Please design the mount that holds a lift motor in its plastic pod; 160 a year, four to an aircraft. The motor must come out downward, complete with its speed controller.

z runs up the rotor's axis. The pod offers a face at z = -21 round an 80.2 mm bore, inside a 99 mm recess that opens downward, with four M3 threads on an 89 mm circle at 45°. A notch 22 mm wide on the bore's +y side, open downward, passes the controller's plug and lead. The motor's base sits at z = -4: four M4 threads on a 40 mm circle at 45°, and four 10 mm air holes on a 52 mm circle at 0°. The controller, 66 mm across and 13 high, hangs under the motor on the same four screws, flat against the mount. Three 20 mm scallops in its rim keep air holes open; under the fourth its plug sits in an 18 mm gap. Its 16 x 8 mm plug leaves sideways along +y, midway between two screws, at z = -13.5.

Thrust is 105 N upward and peak torque 3.2 N·m. Both motor and controller need cooling air, and rain will get in.

The motor sits 17 mm above the pod's face with the controller beneath it, which makes the mount an upturned cup. Turned 6061-T6 suits that, and it also draws heat from the controller; anodising protects it from the rain.

The flange is 98 mm across and 2 thick, and lies under the pod's face. Thrust therefore presses it home, and the four M3 screws only hold it in place and take the torque. A 79.9 mm pilot centres it in the bore.

The cup is 76 mm outside and 72 inside, so it passes the bore and leaves 3 mm of air round the controller. Its floor is 3 mm thick. Four 16 mm holes on the motor's air circle let the air through, and three of them open onto the scallops in the controller's rim. The fourth passes less: the plug lies 2.5 mm under it, with 1 mm free on either side. The 14 mm one in the middle passes none, as the controller covers it; it only saves a gram.

A 22 x 10 mm slot in the wall on the plug's side lets it be pulled.

CAD program (build123d, mm):

```python
"""Motor mount."""

from build123d import *

CLEAR = {2: 2.2, 2.5: 2.9, 3: 3.4, 4: 4.5, 5: 5.5, 6: 6.6}  # clearance holes for screws
MOUNT_D, MOUNT_Z, MOUNT_FLANGE, MOUNT_HOLE, MOUNT_CIRCLE = 98, -21, 2, 80, 89
MOUNT_CUP, MOUNT_FLOOR, MOUNT_VENTS = (76, 72), 3, (52, 16, 14)  # outside and bore; floor; circle, vents, middle hole
MOTOR_Z = -4
MOTOR_CIRCLE = 40
MOTOR_PLUG_SLOT = (22, 10)
MOTOR_PLUG_Z = -13.5


def half_section(points):
    """The section of a round piece from (diameter, z) points, to revolve about z."""
    return Face(Wire.make_polygon([(d / 2, 0, z) for d, z in points]))


def motor_mount_section():
    (outside, bore), foot, pilot = MOUNT_CUP, MOUNT_Z - MOUNT_FLANGE, MOUNT_HOLE - 0.1
    return [(bore + 1, foot), (MOUNT_D - 1, foot), (MOUNT_D, foot + 0.5), (MOUNT_D, MOUNT_Z), (pilot, MOUNT_Z), (pilot, MOUNT_Z + 2), (outside, MOUNT_Z + 4), (outside, MOTOR_Z - 0.5), (outside - 1, MOTOR_Z),
            (MOUNT_VENTS[2], MOTOR_Z), (MOUNT_VENTS[2], MOTOR_Z - MOUNT_FLOOR), (bore, MOTOR_Z - MOUNT_FLOOR), (bore, foot + 0.5)]


with BuildPart() as mount:
    revolve(half_section(motor_mount_section()), Axis.Z)
    with Locations((0, 0, MOTOR_Z)):
        with PolarLocations(MOUNT_VENTS[0] / 2, 4):
            Hole(MOUNT_VENTS[1] / 2)
        with PolarLocations(MOTOR_CIRCLE / 2, 4, 45):  # the motor's base: four M4 on a 40 circle
            Hole(CLEAR[4] / 2)
        with PolarLocations(MOUNT_CIRCLE / 2, 4, 45):
            Hole(CLEAR[3] / 2)
    with BuildSketch(Plane.XZ):  # for the motor's plug
        with Locations((0, MOTOR_PLUG_Z)):
            SlotOverall(*MOTOR_PLUG_SLOT)
    extrude(amount=-MOUNT_D / 2, mode=Mode.SUBTRACT)

result = mount.part
```
